Two rods clamped in one oval air piston push on a drive's racks to hold it in its middle position. Measured along a rod from the piston's front face, with the piston right forward: the piston is 16 mm thick, with a 16 mm hole and an M16 × 1 nut 8 mm high sunk 7 mm into its back. In front, a 20 mm bush and seal guide the rod from 8 to 32 mm; behind, a 14 mm bush and seal do so from 56 mm, in a cover that ends at 83. The rack is met at 62 mm in front by a separate stop screw, 43 mm long, with a body 15.8 mm across and 24 mm long, an O-ring on it that seals in the rod against the rack's air, and an M12 × 1 end; it is set by ±3 mm from outside the cover and locked by an 8 mm long screw behind it. The stroke is 35 mm, the force up to 2,850 N at 10 bar. 800 rods a year.

Seals and bushes run on both ends, so the rod is one turned piece with ground sliding faces. Tempered 420 stainless gives a hard surface that doesn't rust in the lips.

The front part is 19.96 mm across and 58 mm long; the stop screw stands out the last 4 mm and can be set back by 3. A shoulder lets the piston push directly, so the nut only clamps. An O-ring groove on the seat stops air creeping through the piston. Behind it the rod is 13.96 mm, since a thicker one would take area from the piston. It ends flush with the cover when forward, which makes 141 mm in all.

A 16 mm bore, 24 deep, takes the stop screw's body, and an M12 × 1 thread runs on to 51 mm from the front for screw, lock and setting. A 7.2 mm hole runs on through the tail for long keys. An 8 mm hexagon socket in the end holds the rod while its nut is turned.

The model, in build123d:

```python
"""Plunger. Its front end lies on z = 0 and its tail points to +z; the piston's front face, the brief's datum, is at z = 58."""

from build123d import *

LEAD = 0.5  # lead-in of seats and spigots
TAP_LEAD, TAP_MOUTH = 2.5, 0.2  # pitches that a tap runs on past the full thread, whose depth the sizes give; the countersink
THIN_GROOVE = 2
RACK_L = 99
HEAD_L = 21.3
HEAD_GAP = 0.2
PISTON_X = RACK_L / 2 + HEAD_GAP + HEAD_L  # a rack piston's end faces at mid-swing
HOUSING_L = 202
ADAPTER_L = 32
BARREL_L = 64
COVER_L = 19
OVAL_T = 16
PLUNGER_D, SEAT_D, TAIL_D, ROD_PLAY, SEAT_PLAY = 20, 16, 14, 0.04, 0.05
KEY_WAY, TAIL_BLEND = 7.2, 2  # the guide rod widens to its thread in a cone
TAIL_KEY, TAIL_KEY_DEPTH = 8, 10  # a key in the rod's end holds it while its nut is turned
SEAT_L = 7
SEAT_GROOVE_D = 13.7
SEAT_GROOVE_Z = 3
SEAT_RELIEF_D = 14.4
ROD_PITCH = 1
RELIEF_W = 2
STOP_BORE = 16
STOP_BODY = 24
STOP_OUT = 4
STOP_TAP = 12
STOP_TAP_DEPTH = 51
CUSHION = 2
ROD_LEAD = (0.7, 2)  # 20 degrees, for the seals' lips: a side, long
ADAPTER_X = HOUSING_L / 2
BARREL_X = ADAPTER_X + ADAPTER_L
OVAL_X = BARREL_X + CUSHION
STOP_SCREW_X = PISTON_X + CUSHION
PLUNGER_X = STOP_SCREW_X + STOP_OUT
PLUNGER_FRONT = OVAL_X - PLUNGER_X
PLUNGER_THREAD_END = PLUNGER_FRONT + OVAL_T
PLUNGER_L = PLUNGER_FRONT + BARREL_L + COVER_L  # right forward, the guide rods end flush with the cover
DOWN = (Align.CENTER, Align.CENTER, Align.MAX)


def on_level(z, way, spots=((0, 0),)):
    """Places (x, y) on the level face at z, which looks along way."""
    return Locations(*[Plane((x, y, z), x_dir=(1, 0, 0), z_dir=(0, 0, way)) for x, y in spots])


def hole(d, depth, lead=0, lead_depth=None):
    """A hole into the face, with a chamfer at its mouth."""
    Cylinder(d / 2, depth, align=DOWN, mode=Mode.SUBTRACT)
    if lead:
        Cone(d / 2, d / 2 + lead, lead_depth or lead, align=DOWN, mode=Mode.SUBTRACT)


def tap_depth(pitch, full):
    """Where the tap's tip stops, to leave full thread so deep."""
    return full + TAP_LEAD * pitch


def core_depth(pitch, full):
    """How deep a blind thread is drilled."""
    return tap_depth(pitch, full) + 3 * pitch


def tapped(d, pitch, full, core=None):
    hole(d, tap_depth(pitch, full), TAP_MOUTH)
    hole(core or d - pitch, core_depth(pitch, full))


def turned(*corners, mode=Mode.ADD):
    """Revolves a half section, given by its corners (diameter, z), about Z."""
    with BuildSketch(Plane.XZ) as half:
        with BuildLine():
            Polyline(*[(d / 2, z) for d, z in corners], close=True)
        make_face()
    revolve(half.sketch, Axis.Z, mode=mode)


def groove(root, outside, z, width):
    turned((root, z), (outside + 1, z), (outside + 1, z + width), (root, z + width), mode=Mode.SUBTRACT)


def hex_socket(plane, key, depth):
    with BuildSketch(plane) as socket:
        RegularPolygon(key / 2, 6, major_radius=False)
    extrude(socket.sketch, amount=-depth, mode=Mode.SUBTRACT)


front, seat, tail = PLUNGER_D - ROD_PLAY, SEAT_D - SEAT_PLAY, TAIL_D - ROD_PLAY
seat_end = PLUNGER_FRONT + SEAT_L
with BuildPart() as part:
    turned((0, 0), (front - 2 * ROD_LEAD[0], 0), (front, ROD_LEAD[1]), (front, PLUNGER_FRONT), (seat, PLUNGER_FRONT), (seat, seat_end),
           (SEAT_D, seat_end), (SEAT_D, PLUNGER_THREAD_END), (tail, PLUNGER_THREAD_END + TAIL_BLEND),
           (tail, PLUNGER_L - ROD_LEAD[1]), (tail - 2 * ROD_LEAD[0], PLUNGER_L), (0, PLUNGER_L))
    groove(SEAT_GROOVE_D, SEAT_D, PLUNGER_FRONT + SEAT_GROOVE_Z, THIN_GROOVE)
    groove(SEAT_RELIEF_D, SEAT_D, seat_end, RELIEF_W)
    with on_level(0, -1):
        hole(STOP_BORE, STOP_BODY, LEAD, 1)
        tapped(STOP_TAP, ROD_PITCH, STOP_TAP_DEPTH)
        hole(KEY_WAY, PLUNGER_L)  # long hexagon keys reach lock screw and stop screw through here
    hex_socket(Plane.XY.offset(PLUNGER_L), TAIL_KEY, TAIL_KEY_DEPTH)
    with on_level(PLUNGER_L, 1):
        hole(TAIL_KEY, TAIL_KEY_DEPTH + 2)  # room for the broach's chips

result = part.part
```
